- Front door of a 125 A switchgear drawer. The drawer is also pulled by it, with up to 350 N.
- Datum: the frame's left edge and the compartment's bottom; x right, y up. The compartment is 200 high, with doors above and below. The next door to the right starts at x = 602. The frame's front lies 25 behind the door's face.
- Two hinges at y = 50 and 150, each 34 high and reaching to x = 20, clamp an edge 1.5 thick. They alone earth the door, each through a lug on its back, 8 wide from x = 20 and 34 high.
- Breaker shaft, 8 square, at (227, 98), with a cross pin 32 x 3 that is level only at off. The door may open only then.
- Handle-plate screws of 4.2 at (200, 71) and (254, 125); pull-handle screws at y = 23, x = 41, 172, 421 and 552.
- Release stem of 6 at (185, 23); lock barrel 19 with flats 16 at (560, 100).
- Instrument box 180 x 115 at (433, 97); flag seen at (128, 59).
- Painted like the row; 4,000 a year.

The hinges set the sheet at 1.5. I fold it into a pan 595 x 194 x 22, whose edges give a thin door its stiffness under the pull. It leaves 3 inside the compartment above and below, and 4 to the next door.

Notches at the left edge, 17 deep and 34.2 high, let the hinges in. The shaft's hole is a keyhole: a 16 mm round with a level slot 36 x 7. The pin passes only when it lies level, so the door is trapped while the breaker is on.

The lock's hole is 19.2 with flats at 16.2, so the barrel cannot turn. The instrument window is 183 x 118, 1.5 clear all round, and the flag shows through 16 x 22. Screw holes are 4.5, for screws driven from behind.

DC01 steel, laser-cut and bent, takes the powder coat. The back is masked beside each notch, 8 x 34 under the hinge's lug, because paint there would cut the door off from earth. Everything is cut in the flat in one program.

CAD program (CadQuery, mm):

```python
"""Small door."""

import cadquery as cq

BAY = 600  # width of the drawer bay
SHEET = 1.5
SMALL_CLEAR = 4.5
SLIP, BEARING_PLAY = 0.2, 0.3  # of an opening over what sits in it, and over what runs in it
DOOR_DEEP = 22
GAP = 3
DOOR_BEND = 2
MEETING_GAP = 2  # from a door's free edge to the line where it meets the next
HINGE_NOTCH = (20, 34)
HINGE_INSET = 50
LOCK_BARREL, LOCK_FLATS = 19, 16
SHAFT_X = 227
SHAFT_HOLE, KEYHOLE = 16, (36, 7)
LOCK_X = 560
PULL_SCREWS = (-71, 60)
PULL_BUTTON = 73
PULL_LEFT, PULL_RIGHT, PULL_Z = 112, 481, 23
PANEL, PANEL_AT, PANEL_GAP = (180, 115), (433, 97), 1.5
BASE_SCREW = 27
DRAWER_MODULE = 200
BUTTON_X = PULL_LEFT + PULL_BUTTON
STEM = 6
SHAFT_Z = 98
WINDOW = (128, 59, 16, 22)  # x, height, wide, high
SIDES = (-1, 1)


def channel(wide, long):
    """A sheet along y with its face at z = 0 and two flanges folded down."""
    base = cq.Workplane("XY", origin=(0, 0, -DOOR_DEEP))
    outside = (
        base.box(wide, long, DOOR_DEEP, centered=(True, True, False))
        .edges("|Y and >Z").fillet(DOOR_BEND + SHEET)
    )
    inside = (
        base.box(wide - 2 * SHEET, long, DOOR_DEEP - SHEET, centered=(True, True, False))
        .edges("|Y and >Z").fillet(DOOR_BEND)
    )
    return outside.cut(inside)


def window(x, y, wide, high, radius):
    return (
        cq.Workplane("XY", origin=(x, y, -SHEET))
        .rect(wide, high).extrude(SHEET)
        .edges("|Z").fillet(radius)
    )


def lock_section(x, y, play=0):
    plane = cq.Workplane("XY", origin=(x, y, -SHEET))
    flats = plane.rect(LOCK_FLATS + play, 2 * LOCK_BARREL).extrude(SHEET)
    return plane.circle((LOCK_BARREL + play) / 2).extrude(SHEET).intersect(flats)


def pull_screws():
    return [(PULL_LEFT + x, PULL_Z) for x in PULL_SCREWS] + [(PULL_RIGHT - x, PULL_Z) for x in PULL_SCREWS]


def base_screws(x=0, y=0):
    return [(x + side * BASE_SCREW, y + side * BASE_SCREW) for side in SIDES]


# Hinged at x = 0
wide = BAY - MEETING_GAP - GAP
high = DRAWER_MODULE - 2 * GAP
bend = DOOR_BEND + SHEET
leaf = (
    channel(wide, high - 2 * bend)
    .union(channel(high, wide - 2 * bend).rotate((0, 0, 0), (0, 0, 1), 90))
    .translate((GAP + wide / 2, DRAWER_MODULE / 2, 0))
)

door = (
    leaf.copyWorkplane(cq.Workplane("XY"))
    .pushPoints([(0, HINGE_INSET), (0, DRAWER_MODULE - HINGE_INSET)])
    .rect(2 * HINGE_NOTCH[0], HINGE_NOTCH[1] + SLIP)
    .cutBlind(-DOOR_DEEP)
    .cut(lock_section(LOCK_X, DRAWER_MODULE / 2, SLIP))
    .cut(window(*PANEL_AT, *(side + 2 * PANEL_GAP for side in PANEL), 2))
    .cut(window(*WINDOW, 1))
    .pushPoints([(SHAFT_X, SHAFT_Z)])
    .circle(SHAFT_HOLE / 2)
    .cutBlind(-SHEET)
    .pushPoints([(SHAFT_X, SHAFT_Z)])
    .slot2D(*KEYHOLE)  # the shaft's pin passes only with the handle at off
    .cutBlind(-SHEET)
    .pushPoints(pull_screws() + base_screws(SHAFT_X, SHAFT_Z))
    .circle(SMALL_CLEAR / 2)
    .cutBlind(-SHEET)
    .pushPoints([(BUTTON_X, PULL_Z)])
    .circle((STEM + BEARING_PLAY) / 2)
    .cutBlind(-SHEET)
)

result = door
```
